To keep rain off a robot's camera window, this part swings a rubber blade through 80° on a small gear motor that gives 0.2 N m and stalls at 0.5 N m. The motor's 4 mm shaft, with a flat 1.5 mm from its centre, ends 7 mm in front of the glass; the blade, 52 mm long with a 3 mm wide back, runs from 12 to 64 mm from the shaft, its back 4.5 mm in front of the glass. A hood hangs 77 mm above the shaft, and when parked upright the arm must stay within 11 mm of its own centreline to leave the window clear; 100 a year, outdoors.

At 100 a year a small arm with a shaped bore is best printed, here in the aluminium alloy AlSi10Mg, then painted.

The arm is 3.5 mm thick and 70 mm long, clear of the hood. Its rear face lies 4.5 mm from the glass, where the blade's back is glued on. It widens from 5 mm at the shaft to 9 mm from 14 mm outward: broad enough to bed the blade, and only 4.5 mm to either side when parked.

If the tip freezes fast, the motor stalls at 0.5 N m. Where the arm leaves its 10 mm hub it is about 6.4 mm wide, so the stress is near 20 MPa.

The hub has a blind D-shaped bore, 4.3 mm across. The play leaves room for glue, and the closed end keeps water off the shaft's tip. Behind the hub 3 mm of shaft stays bare, up to the motor's nose, and there the motor's own seal keeps the rain out.

The flat decides the material. At the stall torque half of it, 1.32 by 6 mm, presses at 500 / (6 × 1.32² / 2), about 96 MPa. PA12 would be cheaper, but that is twice the 48 MPa or so that it bears, and the glue would have to hold the rest. AlSi10Mg yields only near 200 MPa, so the arm carries the motor's full stall torque.

CAD program (CadQuery, mm):

```python
"""Wiper arm. Along z from its shaft, the window at x = 0."""

import cadquery as cq

WIPER_L = 70

blade = (
    cq.Sketch()
    .polygon([(-2.5, 0), (2.5, 0), (4.5, 14), (4.5, WIPER_L), (-4.5, WIPER_L), (-4.5, 14), (-2.5, 0)])
    .vertices()
    .fillet(1)
)
bore = cq.Sketch().circle(4.3 / 2).push([((1.65 + 3) / 2, 0)]).rect(3 - 1.65, 6, mode="s")

arm = cq.Workplane("YZ", origin=(-8, 0, 0)).circle(10 / 2).extrude(7)
arm = arm.union(cq.Workplane("YZ", origin=(-8, 0, 0)).placeSketch(blade).extrude(3.5))
arm = arm.cut(cq.Workplane("YZ", origin=(-7, 0, 0)).placeSketch(bore).extrude(6))  # at stall the shaft's flat presses here at 96 MPa, too much for PA12

result = arm
```
